- Outer skin for one corner of a driverless vehicle, between bumper (top at 60 mm) and deck (450 mm).
- Datum: floor level at the sharp outer corner; legs A and B run from it. The bumper's corner follows a 40 mm body radius.
- Neighbouring panels start just past 450 mm along each leg. Posts behind take M6 screws at 434, heights 95, 280 and 394.
- A scanner 70 mm behind both faces looks out at height 95: keep clear up to 120 high and 210 along.
- The neighbours' groove, 190 to 250 high, continues to 140 from the corner.
- A roof over the scanner and a liner for the groove in each leg are welded on from behind.
- Both legs: lamp 208 x 35 at 215/416, M18 sensor at 350/335.
- A: recess 112 x 76 at 212/335, fixings 68 either side. B: speaker 136 x 37 at 182/337.
- Knocks from trolleys and feet. 120 a year.

Two sight openings cut deep into this corner, and the question is whether what remains is still one piece. The groove stops 140 mm from the corner, so a continuous band runs round it and joins the upper and lower skin. Between notch and groove that band is still 70 mm high.

One sheet of 1.9 mm DC01 is enough. It is 389 mm high with 450 mm legs, laser-cut with all its openings and rolled to 40 mm outside radius. A press tool for the corner would never pay at 120 a year.

The lamp and speaker openings are 0.6 mm larger than the parts, and the sensor holes are 18.3 mm. The screw holes are 7 mm for M6, to take up the scatter of the welded posts. The recess has 4 mm corner radii and a 4 mm hole for a stud at each side. Near the seams there are no holes but those for the screws, as the posts behind would cover them. The corner is powder coated after welding.

CAD program (FreeCAD, mm):

```python
"""Notched corner."""

import math

import FreeCAD as App
import Part
from FreeCAD import Vector

SKIN = 1.9
CLEAR = {3: 3.4, 4: 4.5, 5: 5.5, 6: 6.6, 8: 9, 10: 11, 12: 13.5, 16: 17.5}
BODY_R = 40
SKIRT_Z = 61
DECK_Z = 450
GROOVE_Z0 = 190
GROOVE_Z1 = 250
GROOVE_END = 140
CORNER_LEG = 450
SEAM_SCREW, SEAM_ZS = 16, (95, 280, 394)
NOTCH_LEG = 210
NOTCH_Z = 120
LAMP, LAMP_FROM, LAMP_Z = (208, 35), 215, 416
SONAR_FROM = 350
SONAR_Z = 335
SONAR_D = 18
WELL = (112, 76)
WELL_FROM = 212
WELL_Z = 335
WELL_STUDS = 68
SPEAKER, SPEAKER_FROM, SPEAKER_Z = (136, 37), 182, 337


def both(half, middle=0):
    return (middle - half, middle + half)


def block(xs, ys, zs):
    return Part.makeBox(xs[1] - xs[0], ys[1] - ys[0], zs[1] - zs[0], Vector(xs[0], ys[0], zs[0]))


def folded(leg, t, r, z):
    """The section of a bent sheet with two equal legs, which run to -x and +y."""
    outer = r + t
    middle = Vector(-outer, outer, z)
    diagonal = Vector(math.sqrt(0.5), -math.sqrt(0.5), 0)
    points = [
        Vector(-leg, 0, z),
        Vector(-outer, 0, z),
        Vector(0, outer, z),
        Vector(0, leg, z),
        Vector(-t, leg, z),
        Vector(-t, outer, z),
        Vector(-outer, t, z),
        Vector(-leg, t, z),
    ]
    edges = [
        Part.LineSegment(points[0], points[1]).toShape(),
        Part.Arc(points[1], middle + diagonal * outer, points[2]).toShape(),
        Part.LineSegment(points[2], points[3]).toShape(),
        Part.LineSegment(points[3], points[4]).toShape(),
        Part.LineSegment(points[4], points[5]).toShape(),
        Part.Arc(points[5], middle + diagonal * r, points[6]).toShape(),
        Part.LineSegment(points[6], points[7]).toShape(),
        Part.LineSegment(points[7], points[0]).toShape(),
    ]
    return Part.Face(Part.Wire(edges))


ON_LEGS = (
    App.Placement(Vector(0, 0, 0), App.Rotation(Vector(1, 0, 0), 90)),
    App.Placement(Vector(0, 0, 0), App.Rotation(Vector(1, 1, 1), 120)),
)  # of a corner at the origin, whose legs run to -x and +y


def along_leg(leg, distance):
    return distance if leg else -distance


def cut_out(face, at, size, radius=2):
    window = block(both(size[0] / 2, at[0]), both(size[1] / 2, at[1]), (-SKIN, 0))
    upright = [e for e in window.Edges if e.BoundBox.ZLength > SKIN / 2]
    return window.makeFillet(radius, upright).transformed(face.toMatrix())


def pierce(face, points, d):
    return [
        Part.makeCylinder(d / 2, SKIN, Vector(x, y, -SKIN)).transformed(face.toMatrix())
        for x, y in points
    ]


def well_opening(face, at):
    studs = [(x, at[1]) for x in both(WELL_STUDS, at[0])]
    return [cut_out(face, at, WELL, 4)] + pierce(face, studs, 4)


def corner_skin(z0, z1, stop_leg=None):
    skin = folded(CORNER_LEG, SKIN, BODY_R - SKIN, z0).extrude(Vector(0, 0, z1 - z0))
    cuts = []
    for leg, face in enumerate(ON_LEGS):
        seam = [(along_leg(leg, CORNER_LEG - SEAM_SCREW), z) for z in SEAM_ZS if z0 < z < z1]
        cuts += pierce(face, seam, CLEAR[6] + 0.4)
        if stop_leg is not None:
            cuts.append(cut_out(face, (along_leg(leg, LAMP_FROM), LAMP_Z), (LAMP[0] + 0.6, LAMP[1] + 0.6)))
            cuts += pierce(face, [(along_leg(leg, SONAR_FROM), SONAR_Z)], SONAR_D + 0.3)
        if leg == stop_leg:
            cuts += well_opening(face, (along_leg(leg, WELL_FROM), WELL_Z))
    return skin.cut(cuts)


skin = corner_skin(SKIRT_Z, DECK_Z, 0)
skin = skin.cut([
    block((-CORNER_LEG, -GROOVE_END), (0, SKIN), (GROOVE_Z0, GROOVE_Z1)),
    block((-SKIN, 0), (GROOVE_END, CORNER_LEG), (GROOVE_Z0, GROOVE_Z1)),
    block((-NOTCH_LEG, 0), (0, NOTCH_LEG), (SKIRT_Z, NOTCH_Z)),
    cut_out(ON_LEGS[1], (SPEAKER_FROM, SPEAKER_Z), (SPEAKER[0] + 0.6, SPEAKER[1] + 0.6)),
])

result = skin.removeSplitter()
Part.show(result)
```
